- Anchors a bundle of six cables inside a robot's base, so that neither twist nor a tug reaches the connectors.
- It mounts on the inner face of a steel connector plate, 4.76 thick, with two M4 × 8 screws 10 mm apart, side by side. Datum: midway between them.
- The bundle runs square to the plate. Its underside lies 14 mm below the datum.
- A 4.8 mm wide cable tie must hold it 96 mm in from the plate.
- Load at the tie: 50 N up or down, made up of the weight of a metre of cable, the twist and a hand's pull in service.
- Dry to damp air, some grease.
- 300 a year.

A strip bent once does this: a short foot on the plate and a long leg under the bundle. It is laser-cut from 3.04 mm S235, bent and zinc-plated.

The leg is 108 long, which leaves its last 12 mm for the tie. There each long edge has a notch 6 wide and 3 deep, centred 98.4 mm from the plate, so that the tie takes hold from 96 mm in. With plain edges, only friction on greasy zinc would keep a tug along the bundle from sliding the tie off the end. The leg's inner face lies 14 mm below the screws, so the cables rest on it without being bent.

At 26 mm wide the leg's modulus is 26 × 3.04² / 6 = 40 mm³. The 50 N at the tie's middle, about 95 mm from the bend, gives 4,750 / 40 = 119 MPa, under the 235 MPa yield.

The foot runs 6 mm past the screws on the free side. An upward pull levers about that edge: 50 × 98 / 6 / 2 = 408 N on each M4, which is light.

The same pull bends the foot across its two 4.5 mm holes, and this sets the strip's width. At 26 mm wide, 17 mm is left beside the holes. The modulus there is 17 × 3.04² / 6 = 26 mm³, and 50 × 98 / 26 = 188 MPa, under the yield. A strip 20 mm wide would leave 11 mm and 17 mm³, and its 288 MPa would be over a fifth above the yield.

The model, in FreeCAD:

```python
"""Tie tab. The origin is midway between the screws, on the plate's face; z runs in from the plate, and x points down."""

import math
import FreeCAD as App
import Part
from FreeCAD import Vector

CLEARANCE = {3: 3.4, 4: 4.5, 5: 5.5, 6: 6.6, 8: 9, 10: 11}
SHEET = 3.04
TIE_POST_BEND = 3
TIE_SCREWS = (4, ((0, -5), (0, 5)))  # size and points
TIE_TAB = (6, 17, 108, 26)  # heel, reach, height and width; the foot needs the width beside its holes
TAB_TIE, TIE_WIDTH = 96, 4.8  # from the plate to the tie's near edge
TIE_NOTCH = (6, 3)  # length along the leg, and depth


def bent(flat_from, inner, height, thickness, radius, width):
    """A strip that lies along x, and is bent up along z."""
    outer = inner + thickness
    x, z = inner - radius, thickness + radius  # the bend's axis

    def point(px, pz):
        return Vector(px, -width / 2, pz)

    def bend(r):
        middle = r * math.sqrt(0.5)
        return Part.Arc(point(x, z - r), point(x + middle, z - middle), point(x + r, z)).toShape()

    edges = [
        Part.makeLine(point(flat_from, 0), point(x, 0)),
        bend(radius + thickness),
        Part.makeLine(point(outer, z), point(outer, height)),
        Part.makeLine(point(outer, height), point(inner, height)),
        Part.makeLine(point(inner, height), point(inner, z)),
        bend(radius),
        Part.makeLine(point(x, thickness), point(flat_from, thickness)),
        Part.makeLine(point(flat_from, thickness), point(flat_from, 0)),
    ]
    return Part.Face(Part.Wire(edges)).extrude(Vector(0, width, 0))


def tie_bracket(heel, reach, height, width):
    bracket = bent(-heel, reach - SHEET, height, SHEET, TIE_POST_BEND, width)
    m, points = TIE_SCREWS
    holes = [Part.makeCylinder(CLEARANCE[m] / 2, SHEET + 2, Vector(x, y, -1)) for x, y in points]
    return bracket.cut(holes)


def make_tie_tab():
    """The bracket, with a notch in each edge of its leg, which keeps the tie from sliding off."""
    _, reach, _, width = TIE_TAB
    length, depth = TIE_NOTCH
    floor, start = width / 2 - depth, TAB_TIE + (TIE_WIDTH - length) / 2
    notches = [
        Part.makeBox(reach + 1, width - floor, length, Vector(0, y, start))
        for y in (-width, floor)
    ]
    return tie_bracket(*TIE_TAB).cut(notches)


result = make_tie_tab()
Part.show(result)
```
